- Vertical slide plate of a palletizing robot; joins a ball-screw nut to the foot of a link. 100 a year.
- Datum: front face, mid-plane and the link pivot's height. The pivot is 100 mm in front, the screw axis 112 mm behind.
- Four guide blocks on the front: centres ±165 across, 85 below and 112 above; M8 holes 50 x 50. Blocks are 70 wide; the upper ones end at 168. The right-hand row, seen from behind, locates the plate sideways.
- Two pivot blocks on the front, ±65.5 across: M12 at ±50, 10 mm dowels at ±22 in height.
- Nut bracket behind, 110 wide: M12 at heights 0 and 56, dowels at 28, all ±40 across.
- The link's sides, 90 to 105 from the middle, pass through from 5 above pivot height upward.
- Rubber stops 50 mm across meet the lower edge at ±103 and the upper at ±165, centred 22.5 behind the front.
- Force 20 kN, reversing.

The 20 kN acts 212 mm from the pivot to the screw, a moment of 4.2 kN m. Guide blocks 197 mm apart answer it with about 11 kN each, so the plate must stay stiff between them. It is milled from S355, 416 x 303 mm.

Two slots, open at the top, let the link's sides through. They are 34 mm wide, which leaves room for root radii of 11 and 22 mm; the roots are where a reversing load would start a crack. The wings beyond 78 mm from the middle are 45 mm thick, for the slots and for the rubber stops. The middle is 35 mm, so the nut bracket sits between the wings.

Screw heads are sunk, and the upper edge at 170 stands 2 mm past the guide blocks, so the stops strike only the plate. The lower guide blocks stand 8 mm past the lower edge, but the stops there meet the plate between the two rows and behind the blocks, and clear them. A 4 mm lip along one side locates that row of guide blocks.

The model, in CadQuery:

```python
"""Lift carriage. x upward from the rear link's foot; the link's cheeks swing through the two slots, and the nut's bracket lies between the thick wings."""

import cadquery as cq

CLEAR = {3: 3.4, 4: 4.5, 5: 5.5, 6: 6.6, 8: 9, 10: 11, 12: 13.5, 16: 17.5}
SINK = {6: (11, 6.5), 8: (15, 9), 10: (18, 11), 12: (20, 13), 16: (26, 17)}  # DIN 974 counterbores
DOWEL = 10
RAIL_Y = 165
LIP_H = 4
RUNNER_W = 70
RUNNER_HOLES = [(x, y) for x in (-25, 25) for y in (-25, 25)]
CARRIAGE_T = 25
LIFT_CARRIAGE_T = 35
CARRIAGE_W = 416
WING_T, WING_Y = 45, 78  # the lift carriage is thicker round its slots and under its runner blocks
LIFT_PLATE, LIFT_RUNNERS, LIFT_TONGUE = (-133, 170), (-85, 112), 72  # the plate's top stands 2 past the runner blocks' caps
LIFT_SLOT, SLOT_ROOT = -14, (11, 22)  # the slots are milled; the radii of their roots, toward the middle and toward the wing. They see 90 MPa at 20 kN
BRACKET_SCREWS, BRACKET_DOWELS = [(z, y) for z in (0, 56) for y in (-40, 40)], [(28, -40), (28, 40)]
CHEEK_GAP = 2
FORK = 90
BLOCK_T = 45
BLOCK_SCREWS = (-50, 50)
BLOCK_DOWELS = (-22, 22)
BLOCK_Y, SLOT_Y = FORK - CHEEK_GAP - BLOCK_T / 2, (FORK - CHEEK_GAP, 122)


def sunk(wp, d, deeper=0):
    """A counterbored hole for a socket screw."""
    return wp.cboreHole(CLEAR[d], SINK[d][0], SINK[d][1] + deeper)


def seat(wp, d, lead):
    """A bore with a lead-in."""
    return wp.cskHole(d, d + 2 * lead, 90)


def runner_screws(centres):
    return [(c + x, way * RAIL_Y + y) for way in (-1, 1) for c in centres for x, y in RUNNER_HOLES]


def block_holes(places):
    return [(x, way * BLOCK_Y) for way in (-1, 1) for x in places]


def runner_lip(ends, way):
    """On the front face, along the edge at +y or -y as way says; that row of runner blocks lies against it."""
    return (
        cq.Workplane("XY")
        .center(sum(ends) / 2, way * (CARRIAGE_W / 2 + RAIL_Y + RUNNER_W / 2) / 2)
        .rect(ends[1] - ends[0], CARRIAGE_W / 2 - RAIL_Y - RUNNER_W / 2)
        .extrude(-LIP_H)
    )


def lift_outline():
    (low, high), half, (a, b) = LIFT_PLATE, CARRIAGE_W / 2, SLOT_Y
    side = [(low, half), (high, half), (high, b), (LIFT_SLOT, b), (LIFT_SLOT, a), (LIFT_TONGUE, a)]
    return side + [(x, -y) for x, y in side[::-1]]


def slot_root(y):
    """Picks the upright edges in the slots' roots at +y and -y."""
    return lambda e: abs(e.Center().x - LIFT_SLOT) < 0.01 and abs(abs(e.Center().y) - y) < 0.01


wing_top = cq.Workplane("XY", origin=(0, 0, WING_T))
middle_top = cq.Workplane("XY", origin=(0, 0, LIFT_CARRIAGE_T))

p = cq.Workplane("XY").polyline(lift_outline()).close().extrude(WING_T)
for y, r in zip(SLOT_Y, SLOT_ROOT):
    p = p.edges("|Z").filter(slot_root(y)).fillet(r)
p = p.cut(middle_top.box(CARRIAGE_W, 2 * WING_Y, WING_T, centered=(True, True, False)))
p = p.union(runner_lip(LIFT_PLATE, -1))

p = sunk(p.copyWorkplane(wing_top).pushPoints(runner_screws(LIFT_RUNNERS)), 8, WING_T - CARRIAGE_T)
p = sunk(p.copyWorkplane(middle_top).pushPoints(block_holes(BLOCK_SCREWS)), 12, LIFT_CARRIAGE_T - CARRIAGE_T)
p = seat(p.copyWorkplane(middle_top).pushPoints(block_holes(BLOCK_DOWELS) + BRACKET_DOWELS), DOWEL, 0.5)
p = p.copyWorkplane(middle_top).pushPoints(BRACKET_SCREWS).hole(12)

result = p
```
